A drone's 3.25 kg battery slides in from the tail and rests on two runners. Design the runner; each drone takes two, so 300 a year.

The ribs below a 1.5 deck have an M3 thread for it in front, which is the datum, and another 118 behind. The battery's flat underside lies 3 above the deck and, when home, starts 41 ahead of the datum. Ahead of that its nose rises by 3.5 over a length of 9. The tail's opening lets the battery come in 0.5 low. The deck ends 158 behind the datum. It has windows under the runner, the longest closed one 42 long, and an open stretch from 18 ahead of the datum onward. Crews change batteries in gloves, in rain and grit, many times a day. Nothing may catch the battery's case.

Sliding decides the material: acetal is slippery, hardly takes up water and needs no grease that would hold grit. A strip 3 thick fills the height given, so I cut it by laser from sheet and countersink it in a jig.

The strip is 12 wide and 202 long, from 44 ahead of the front screw to the deck's end. It therefore lies under the whole flat of the battery as far back as the deck goes, though its first 26 overhang the open stretch and carry little. Over the 42 window, half the battery's weight, 16 N, at mid-span bends it by about 0.3, even if its ends are taken as free.

The countersinks open to 7.6, so the screw heads lie 0.4 below the running face and can't scrape the case. The rear corners are rounded by 5 in plan, since the battery arrives from there, and the front ones by 2. The top edge stays square: even 0.5 low, the battery's nose comes in about 3 above it, and the taper then lifts the flat onto the runner.

The part in CadQuery (millimetres):

```python
"""Rail."""

import cadquery as cq

CLEAR = {2: 2.4, 2.5: 2.9, 3: 3.4, 4: 4.5, 5: 5.5}
SUNK_HEAD = 6.8

DECK_TO = 158
RIB_YS = (0, 118)
RAIL_W = 12
RAIL_T = 3
RAIL_FROM = -44
RAIL_SINK = 0.4

RAIL_HOLES, RAIL_COUNTERSINK = [(0, y) for y in RIB_YS], SUNK_HEAD + 2 * RAIL_SINK

rail = (
    cq.Workplane("XY", origin=(0, RAIL_FROM, 0))
    .box(RAIL_W, DECK_TO - RAIL_FROM, RAIL_T, centered=(True, False, False))
    .faces("<Y").edges("|Z").fillet(2)
    .faces(">Y").edges("|Z").fillet(5)
    .copyWorkplane(cq.Workplane("XY", origin=(0, 0, RAIL_T)))
    .pushPoints(RAIL_HOLES)
    .cskHole(CLEAR[3], RAIL_COUNTERSINK, 90)
)

result = rail
```
